This shaft carries the motion of a control handle back through a stack of contact rotors. Depths are from the outer face of the door that the switch hangs on.

- A drive hub with an 8 mm bore holds it from the front, up to depth 65.4. A 3 mm spring pin crosses both at depth 50, in line with a diagonal of the rotors' square holes.
- A sliding spindle uses the same bore down to depth 38 and must not touch the shaft.
- From 65.4 to 176 it drives moulded rotors and a damper with 8.2 mm square holes in line. Only the last rotor's hole is wider, and leaves it 45° of free turn.
- At 176.4 a 2 mm stop arm needs a shoulder to sit against. Behind it comes a bush, 3.4 long. Both have 6.55 mm square holes, in line with the others.
- Torque reaches 1.2 N·m, in quick reversals.
- It must end before depth 195.

600 a year; indoors.

Most of the length is a plain 8 mm square, so it starts as bright square bar and finishes 145 mm long. The rotors run on the bar's own faces, and only the ends are cut. Free-cutting steel turns cleanly, and zinc protects it.

The front end is turned to 7.95 over 25.4 mm, just inside the bar's flats, and slides into the hub's 8 mm bore. It starts at depth 40, 2 mm behind the spindle. The 3 mm pin hole runs along the square's diagonal.

The tail steps down to a 6.35 mm square at 176.4. The step is the shoulder for the stop arm, and the smaller square leaves the bush a wall. Its corners are turned to 8.5. It ends at 185, 3.2 mm behind the bush. This is the weakest square: 1,200 / (0.208 × 6.35³) = 23 MPa, which is little for steel, even with reversals.

CAD program (OpenSCAD, mm):

```openscad
// Shaft. Square bar with a turned end for the hub and a smaller square for the stop arm and the rear bush; z = 0 is the door's face.

$fn = 96;

SLIP_FIT = 0.05;
LEAD_IN = 0.5;
SHEET = 3;
PLATE = 2;
MOUNT_RISE = 8;
LOCK_RING = 20;
SPRING_HOUSING = 29;
DECK = 15;
END_BARRIER = 7;
SLIP_HOUSING = 21;
LOCK_RING_AT = SHEET + MOUNT_RISE + PLATE;
SPRING_HOUSING_AT = LOCK_RING_AT + LOCK_RING + PLATE;
FIRST_DECK_AT = SPRING_HOUSING_AT + SPRING_HOUSING;
SLIP_HOUSING_AT = FIRST_DECK_AT + 4 * DECK + END_BARRIER + PLATE;
DECKS_AT = concat([for (k = [0:3]) FIRST_DECK_AT + k * DECK], [SLIP_HOUSING_AT + SLIP_HOUSING]);
STOP_PLATE_AT = DECKS_AT[4] + DECK + END_BARRIER;
SQUARE = 8;
SQUARE_TURN = 45;
SHAFT_END = 185;
ROTOR_PLAY = 0.3;
BLADE = 2;
TIP_HEAD = [3.5, 0.8];
TIP_CREST = DECK - BLADE - TIP_HEAD[1];
BRIDGE_SHEET = 1.5;
BRIDGE_FLOAT = 0.5;
BRIDGE_FACE = TIP_CREST - BRIDGE_SHEET;
GUIDE_ENDS = [1.2, BRIDGE_FACE - BRIDGE_FLOAT];
KEY_LENGTH = 6.5;
KEY_AT = GUIDE_ENDS[1] - ROTOR_PLAY;
FIRST_ROTOR_AT = FIRST_DECK_AT + KEY_AT + KEY_LENGTH - DECK;
STOP_ARM_AT = STOP_PLATE_AT + 0.4;
TAIL_SQUARE = 6.35;
TAIL_CORNERS = 8.5;
SPINDLE = 8;
SPINDLE_TAIL = 38;
SHAFT_AT = SPINDLE_TAIL + 2;
SHAFT_PIN = [3, 12];
SHAFT_PIN_AT = 50;
eps = 0.01;

module turned_end() {
    r = (SPINDLE - SLIP_FIT) / 2;
    rotate_extrude()
        polygon([
            [0, SHAFT_AT],
            [r - LEAD_IN, SHAFT_AT],
            [r, SHAFT_AT + LEAD_IN],
            [r, FIRST_ROTOR_AT + eps],
            [0, FIRST_ROTOR_AT + eps]
        ]);
}

module square_bar() {
    translate([-SQUARE / 2, -SQUARE / 2, FIRST_ROTOR_AT])
        cube([SQUARE, SQUARE, STOP_ARM_AT - FIRST_ROTOR_AT]);
}

module tail() {
    translate([0, 0, STOP_ARM_AT - eps])
        linear_extrude(height = SHAFT_END - STOP_ARM_AT + eps)
            intersection() {
                square(TAIL_SQUARE, center = true);
                circle(d = TAIL_CORNERS);
            }
}

module shaft() {
    difference() {
        union() {
            turned_end();
            square_bar();
            tail();
        }
        translate([0, 0, SHAFT_PIN_AT])
            rotate([0, 90, -SQUARE_TURN])
                cylinder(d = SHAFT_PIN[0], h = 2 * SPINDLE, center = true);
    }
}

shaft();
```
